When a robot's wrist is plugged onto the forearm, this socket picks up the drive for the tool flange.

Zero is the front end of the forearm's 12 mm hardened shaft; positive is towards the wrist.
- The socket sits on this shaft. Behind it a wave spring, 12.2 × 14.8 mm, pushes on its rear end at −20 with 50 N.
- The wrist brings an external involute spline from 4 to 21: module 0.8, 19 teeth, 20° pressure angle, 16.64 mm over the tips. It must go in by hand, and its position varies by up to 2 mm.
- A bearing face of the wrist stands at 21.
- Everything turns inside a sleeve with a 25.6 mm bore, which has its own speed.

Peak torque is 5.7 Nm at up to 4,580 rpm. Plan for 300 a year.

The socket grips a hard shaft at one end and receives a spline at the other. I turn it from 42CrMo4, 22 mm across and 39 mm long, broach the teeth and grind the shaft's seat.

The seat is 11.97 mm over a length of 18 mm. A press fit needs no key or pin in the hardened shaft. With 0.03 mm of interference the pressure is about 180 MPa, and at a friction of 0.12 it holds about 90 Nm, far above 5.7 Nm.

The front end stops at 19, so 2 mm stay free before the wrist's bearing. Teeth run 17 mm deep, and 15 mm of the spline engage. Each flank has 0.04 mm of play, so the wrist slides in by hand, and a 1.8 mm chamfer at the mouth guides it.

Behind the teeth, the bore runs on plain for 4 mm, which leaves room for the broach's chips. Outside them about 2.4 mm of wall remains, and the sleeve around clears the socket by 1.8 mm.

The model, in CadQuery:

```python
"""Spline socket 6.

Levels run along z from the wrist's centre, positive towards the wrist. The brief's zero, the shaft's front end, is at z = -181.
"""

import math
import cadquery as cq

BACKLASH = 0.05
WRIST_BACK = -89


def polar(r, angle):
    return r * math.cos(math.radians(angle)), r * math.sin(math.radians(angle))


def flank(module, teeth):
    """Radii from root to tip of an involute tooth, each with the tooth's half angle there."""
    pitch, root, tip = module * teeth / 2, module * (teeth / 2 - 1.25), module * (teeth / 2 + 1)
    base = pitch * math.cos(math.radians(20))
    involute = lambda r: math.tan(math.acos(base / r)) - math.acos(base / r)
    low = max(base, root)
    radii = [low + (tip - low) * t for t in (0, 0.1, 0.3, 0.6, 1)]
    return root, [(r, math.degrees((math.pi * module / 2 - BACKLASH) / (2 * pitch) + involute(pitch) - involute(r))) for r in radii]


SHAFT_D = 12
SPLINE_MODULE, SPLINE_T, SPLINE_L, SPLINE_PLAY, SPLINE_FLOAT = 0.8, 19, 17, 0.04, 2
SPLINE_Z = WRIST_BACK - 54 - SPLINE_L  # the front end of the male spline
SOCKET_GRIP = 18
SOCKET_R = 11
GRIP6_R = (SHAFT_D - 0.03) / 2
SOCKET6_END = SPLINE_Z - SPLINE_L - 6 - SOCKET_GRIP
MOUTH_Z = SPLINE_Z - SPLINE_FLOAT
BORE_R = SPLINE_MODULE * (SPLINE_T / 2 - 1)


def spline_way():
    """The corners of the broach for a socket."""
    root, side = flank(SPLINE_MODULE, SPLINE_T)
    side = [(r, h + math.degrees(SPLINE_PLAY / r)) for r, h in [(root - 0.2, side[0][1]), *side[1:4], (side[4][0] + 0.2, 0.7 * side[4][1])]]
    return [polar(r, 360 * k / SPLINE_T - sign * h) for k in range(SPLINE_T) for sign in (1, -1) for r, h in side[::sign]]


# points (r, z), with the chamfers drawn in
profile = [
    (GRIP6_R, SOCKET6_END + 0.3),
    (GRIP6_R + 0.3, SOCKET6_END),
    (SOCKET_R - 0.5, SOCKET6_END),
    (SOCKET_R, SOCKET6_END + 0.5),
    (SOCKET_R, MOUTH_Z - 0.5),
    (SOCKET_R - 0.5, MOUTH_Z),
    (BORE_R + 1.8, MOUTH_Z),
    (BORE_R, MOUTH_Z - 1.8),
    (BORE_R, SOCKET6_END + SOCKET_GRIP),
    (GRIP6_R, SOCKET6_END + SOCKET_GRIP),
]

socket = cq.Workplane("XZ").polyline(profile).close().revolve(360, (0, 0), (0, 1))
broach = cq.Workplane("XY", origin=(0, 0, MOUTH_Z - SPLINE_L)).polyline(spline_way()).close().extrude(SPLINE_L)

result = socket.cut(broach)
```
